- Front end of a 250 psi (1.72 MPa) air cylinder. It closes the tube and carries the rod gland.
- Datum: the plane where the tube's end bears, on the axis. The front face is 38.1 mm ahead; the outside is 50.8 mm square.
- Tube: 38.1 mm bore, 44.45 mm outside, to be centred and sealed.
- Piston: stops 4 mm inside the tube on a 31 mm hub. Air must get past the hub at rest.
- Gland, from the front face: 1-20 UNEF thread to 9.5 mm deep, then a 22.17 mm spigot to 19.05 mm, with an O-ring at 14.7 to 17.2 mm.
- Rod: 15.9 mm, through the centre.
- Four 1/4-28 tie rods on a 36.32 mm square enter 16 mm, give or take 2, and pull 5.5 kN each.
- 1/4-18 NPT port in one side, 14.3 mm ahead of the datum.
- Keep it light. 1,000 a year.

The block is milled from 6061-T6 bar and anodised, which keeps it light and gives sound threads.

A 38.0 mm pilot, 4 mm long, centres the tube. Its 35.3 mm groove leaves an O-ring of 1.78 mm cord 1.4 mm of radial room. The pilot's face is also the piston's stop. A 24 mm relief and a 33 × 5 mm slot, both 0.8 mm deep, carry air past the 31 mm hub.

The 22.2 mm gland seat is bored in the same set-up as the pilot, so rod and tube run true. A 30° lead eases the gland's O-ring into it.

The port's 10.2 mm drilling opens into the ring round the rod, about 1.5 mm behind the gland's O-ring.

Each tie-rod thread starts 4 mm down and runs to 20 mm. A rod can therefore go 2 mm deeper or shallower without binding, with about 12 mm of thread engaged.

The part in build123d (millimetres):

```python
"""Head."""

import math
from collections import namedtuple
from build123d import *

IN = 25.4
BORE = 1.5 * IN
Thread = namedtuple("Thread", "d pitch drill")
TIE_THREAD = Thread(1 / 4 * IN, IN / 28, 5.45)  # 1/4-28 UNF
BUSH_THREAD = Thread(1 * IN, IN / 20, 24.15)  # 1-20 UNEF
EDGE = 0.4  # edge break
HOLE_LEAD = 0.3  # at the mouths of the corner holes
DRILL_POINT = 118
SEAL_LEAD = 30  # angle of the lead-ins that seals pass
PORT_PITCH_D, PORT_PITCH, PORT_TAPER = 12.487, IN / 18, 1 / 16
PORT_ANGLE, PORT_FLAT = 60, 0.1  # between the flanks; width of crest and root
PORT_TOOTH = (PORT_PITCH / 2 - PORT_FLAT) / math.tan(math.radians(PORT_ANGLE / 2))
PORT_ROOT_D, PORT_CREST_D = PORT_PITCH_D + PORT_TOOTH, PORT_PITCH_D - PORT_TOOTH  # in the face
PORT_TURNS = 8  # a fitting enters 4 by hand and 3 more by wrench
PORT_MOUTH_D = 14
PORT_BORED = 12.5
PORT_DRILL, PORT_DRILLED = 10.2, 21  # through into the rod way
TUBE_OD = 1.75 * IN
BLOCK = 2 * IN
HEAD_L = 1.5 * IN
TIE_PITCH = 1.43 * IN  # NFPA square pattern
HEAD_PORT = 9 / 16 * IN  # from the tube's end
PILOT_D, PILOT_L, PILOT_LEAD = BORE - 0.1, 4, 0.3  # centres and seals the tube, and stops the piston
AIR_RELIEF_D, AIR_RELIEF_DEPTH = 24, 0.8  # lets the air reach the piston at rest
AIR_SLOT_L, AIR_SLOT_W = 33, 5  # leads it past the piston's hub to the rim and the cup
PILOT_GROOVE_D, PILOT_GROOVE_AT, PILOT_GROOVE_W = 35.3, 0.6, 2.3  # AS568-028, which seals in the tube's bore
HEAD_BORE = 7 / 8 * IN  # bushing seat and air way round the rod
BUSH_TAPPED, BUSH_CORED, BUSH_SEAT_LEAD = 11.5, 13.5, 1
TIE_CLEARED, TIE_TAPPED, TIE_DRILLED = 4, 20, 22.5  # a tie rod may enter 2 more or less without binding
TIE_HOLE_D = 6.6
TIE_PLACES = [(a * TIE_PITCH / 2, b * TIE_PITCH / 2) for a, b in ((1, 1), (-1, 1), (-1, -1), (1, -1))]
UP = (Align.CENTER, Align.CENTER, Align.MIN)
DOWN = (Align.CENTER, Align.CENTER, Align.MAX)


def tan(degrees):
    return math.tan(math.radians(degrees))


def point_length(d, angle=DRILL_POINT):
    return d / 2 / tan(angle / 2)


def half_section(*points):
    """A sketch through (diameter, z) points, to revolve about Z."""
    with BuildSketch(Plane.XZ) as section:
        with BuildLine():
            Polyline([(d / 2, z) for d, z in points], close=True)
        make_face()
    return section.sketch


def groove(d0, d1, z, width):
    """The section of a groove between two diameters."""
    return half_section((d0, z), (d1, z), (d1, z + width), (d0, z + width))


def rims(part, d, *heights):
    """The circular edges of diameter d at the given heights."""
    circles = part.edges().filter_by(GeomType.CIRCLE)
    return [e for e in circles if abs(2 * e.radius - d) < 1e-3 and any(abs(e.arc_center.Z - z) < 1e-3 for z in heights)]


def on_taper(d, depth):
    """What a diameter of the port's thread has narrowed to at this depth."""
    return d - PORT_TAPER * depth


def port_core():
    """The port's countersink and taper bore, as (diameter, z) points."""
    sink = (PORT_MOUTH_D - PORT_CREST_D) / (2 - PORT_TAPER)
    return [(PORT_MOUTH_D, 0), (on_taper(PORT_CREST_D, sink), -sink), (on_taper(PORT_CREST_D, PORT_BORED), -PORT_BORED)]


def pipe_port():
    """What drill, boring bar and threading tool take out below z = 0."""
    depth = PORT_TURNS * PORT_PITCH
    root, flank = on_taper(PORT_ROOT_D, depth), PORT_TOOTH + PORT_FLAT / 2  # the flank runs just past the crest
    half_width = PORT_FLAT / 2 + flank * tan(PORT_ANGLE / 2)
    side = [(root, PORT_FLAT / 2), (root - 2 * flank, half_width), (PORT_DRILL - PORT_TOOTH, half_width)]
    with BuildPart() as hole:
        with BuildLine() as path:
            Helix(PORT_PITCH, depth + PORT_PITCH, root / 2, center=(0, 0, -depth), cone_angle=math.degrees(math.atan(PORT_TAPER / 2)))
        sweep(half_section(*[(d, z - depth) for d, z in side], *[(d, -z - depth) for d, z in reversed(side)]), path.line, is_frenet=True)
        revolve(half_section((0, 0), *port_core(), (PORT_DRILL, -PORT_BORED), (PORT_DRILL, -PORT_DRILLED),
                             (0, -PORT_DRILLED - point_length(PORT_DRILL))), Axis.Z)
    return hole.part


def tie_rod_hole():
    """What countersink, drills and tap take out of the head below z = 0."""
    with BuildPart() as hole:
        revolve(half_section((0, 0), (TIE_HOLE_D + 2 * HOLE_LEAD, 0), (TIE_HOLE_D, -HOLE_LEAD), (TIE_HOLE_D, -TIE_CLEARED),
                             (TIE_THREAD.d, -TIE_CLEARED), (TIE_THREAD.d, -TIE_TAPPED), (TIE_THREAD.drill, -TIE_TAPPED),
                             (TIE_THREAD.drill, -TIE_DRILLED), (0, -TIE_DRILLED - point_length(TIE_THREAD.drill))), Axis.Z)
    return hole.part


def end_block(length, port_at):
    """The block with its pilot, air relief and port. The tube bears on z = 0, and the port faces -Y."""
    with BuildPart() as block:
        Box(BLOCK, BLOCK, length, align=DOWN)
        chamfer(block.edges().filter_by(Axis.Z), EDGE)
        chamfer(block.edges().filter_by(Plane.XY), EDGE)
        Cylinder(PILOT_D / 2, PILOT_L, align=UP)
        chamfer(rims(block, PILOT_D, PILOT_L), PILOT_LEAD)
        revolve(groove(PILOT_GROOVE_D, TUBE_OD, PILOT_GROOVE_AT, PILOT_GROOVE_W), Axis.Z, mode=Mode.SUBTRACT)
        with Locations((0, 0, PILOT_L)):
            Hole(AIR_RELIEF_D / 2, AIR_RELIEF_DEPTH)
        with BuildSketch(Plane.XY.offset(PILOT_L)):
            SlotOverall(AIR_SLOT_L, AIR_SLOT_W)
        extrude(amount=-AIR_RELIEF_DEPTH, mode=Mode.SUBTRACT)
        with Locations(Plane((0, -BLOCK / 2, -port_at), x_dir=(0, 0, 1), z_dir=(0, -1, 0))):
            add(pipe_port(), mode=Mode.SUBTRACT)
    return block.part


with BuildPart() as head:
    add(end_block(HEAD_L, HEAD_PORT))
    Hole(HEAD_BORE / 2)
    with Locations(Plane((0, 0, -HEAD_L), z_dir=(0, 0, -1))):
        CounterSinkHole(BUSH_THREAD.d / 2, BUSH_THREAD.d / 2 + EDGE, BUSH_TAPPED, 90)
        Hole(BUSH_THREAD.drill / 2, BUSH_CORED)
    with Locations((0, 0, BUSH_CORED - HEAD_L)):
        Cone(HEAD_BORE / 2 + BUSH_SEAT_LEAD * tan(SEAL_LEAD), HEAD_BORE / 2, BUSH_SEAT_LEAD, align=UP, mode=Mode.SUBTRACT)
    with Locations(*TIE_PLACES):
        add(tie_rod_hole(), mode=Mode.SUBTRACT)

result = head.part
```
